Quantity: 400 a year. This gear sits on a servo motor and turns the large wheel that swings a whole robot arm.

All distances are from the motor's mounting face, along its shaft.

- Shaft: 19 mm, from a shoulder at 5 mm to 44 mm, with a 6 mm key; then an M10 male thread to 59.5 mm, for a nut on a 25 mm washer.
- Mating wheel: module 2, 97 teeth, axis 128 mm away, teeth from 28 to 39.5 mm.
- The housing offers support beyond the teeth: a 42 mm seat for a 30 × 42 × 7 mm ball bearing, at 47 to 54 mm.
- Gear and motor go in together through a 72 mm bore.
- Torque 20 N m at peak, in both directions, up to 4,200 rpm, in grease.

The centre distance settles the teeth: 128 mm at module 2 leaves 31 for this gear. It is 66 mm over the tips and passes the 72 mm bore with 3 mm all round. The rim is 16 mm wide, from 27 to 43 mm, and covers the wheel's teeth at both ends.

At peak the teeth push with 20/0.031 = 645 N, outboard of the motor's own bearings. So the gear carries on past its rim as a journal for the 30 mm bearing, with a groove for a circlip behind it. The housing then takes part of that push.

The nut and washer have to fit inside this journal. The bore opens from 19 to 25.6 mm at 45 mm, just past the shaft's end, so that the washer clamps the gear and not the shaft. That leaves a 2.2 mm wall under the bearing.

The gear is turned, hobbed and broached from 16MnCr5, then case-hardened and ground, for teeth that wear slowly and a true journal.

CAD program (CadQuery, mm):

```python
"""J1 motor gear."""

import math
import cadquery as cq

LEAD_IN = 0.5
PRESS = 0.012
KEYS = {19: (6, 2.5)}  # DIN 6885: width, height over the shaft
J1_GEARS = (2, 31, 97)  # module, motor gear, centre gear


def polar(radius, angle):
    return radius * math.cos(math.radians(angle)), radius * math.sin(math.radians(angle))


def spaced(count, start=0):
    return [start + 360 * k / count for k in range(count)]


def tooth_flank(module, teeth):
    """(radius, half the tooth's angle) from root to tip of a 20 degree involute tooth, thinned for backlash."""
    pitch, pressure = module * teeth / 2, math.radians(20)
    base, root, tip = pitch * math.cos(pressure), pitch - 1.25 * module, pitch + module
    start = max(base, root + 0.1 * module)
    involute = lambda a: math.tan(a) - a
    half = lambda r: math.degrees((math.pi / 2 - 0.04) / teeth + involute(pressure) - involute(math.acos(base / r)))
    return [(root, half(start)), *((r, half(r)) for r in (start, (start + tip) / 2, tip))]


def tip_of(module, teeth):
    return module * (teeth + 2)


def tooth_gaps(module, teeth, start, end):
    """A ring around a spur gear's outline, with a tooth on +x."""
    flank = tooth_flank(module, teeth)
    root, root_half = flank[0]
    gaps = (
        cq.Workplane("XY", origin=(0, 0, start))
        .circle(tip_of(module, teeth) / 2 + 1)
        .moveTo(*polar(root, -root_half))
    )
    for a in spaced(teeth):
        up = [polar(r, a - h) for r, h in flank]
        down = [polar(r, a + h) for r, h in flank[::-1]]
        gaps = (
            gaps.lineTo(*up[1])
            .threePointArc(up[2], up[3])
            .lineTo(*down[0])
            .threePointArc(down[1], down[2])
            .lineTo(*down[3])
            .lineTo(*polar(root, a + 360 / teeth - root_half))
        )
    return gaps.close().extrude(end - start)


def keyway(shaft, start, end):
    width, height = KEYS[shaft]
    return cq.Workplane("XY", origin=(0, 0, start)).box(
        shaft / 2 + height + 0.3, width, end - start, centered=(False, True, False)
    )


tip = tip_of(*J1_GEARS[:2]) / 2
seat = (30 + PRESS) / 2

# (radius, z) corners of the blank; its square outside edges are chamfered
blank = (
    cq.Workplane("XZ")
    .polyline([
        # hub
        (18 - LEAD_IN, 5), (18, 5 + LEAD_IN), (18, 27),
        # toothed rim
        (tip - LEAD_IN, 27), (tip, 27 + LEAD_IN), (tip, 43 - LEAD_IN), (tip - LEAD_IN, 43),
        # shoulder
        (16.5, 43), (16.5, 47 - LEAD_IN), (16.5 - LEAD_IN, 47),
        # bearing seat and ring groove
        (seat, 47), (seat, 54), (14.3, 54), (14.3, 55.6), (seat, 55.6),
        (seat, 58 - LEAD_IN), (seat - LEAD_IN, 58),
        # bore
        (12.8 + LEAD_IN, 58), (12.8, 58 - LEAD_IN), (12.8, 45),
        (9.5 + LEAD_IN, 45), (9.5, 45 - LEAD_IN), (9.5, 5 + LEAD_IN), (9.5 + LEAD_IN, 5),
    ])
    .close()
    .revolve(360, (0, 0, 0), (0, 1, 0))
)

result = blank.cut(tooth_gaps(*J1_GEARS[:2], 27, 43)).cut(keyway(19, 5, 46))
```
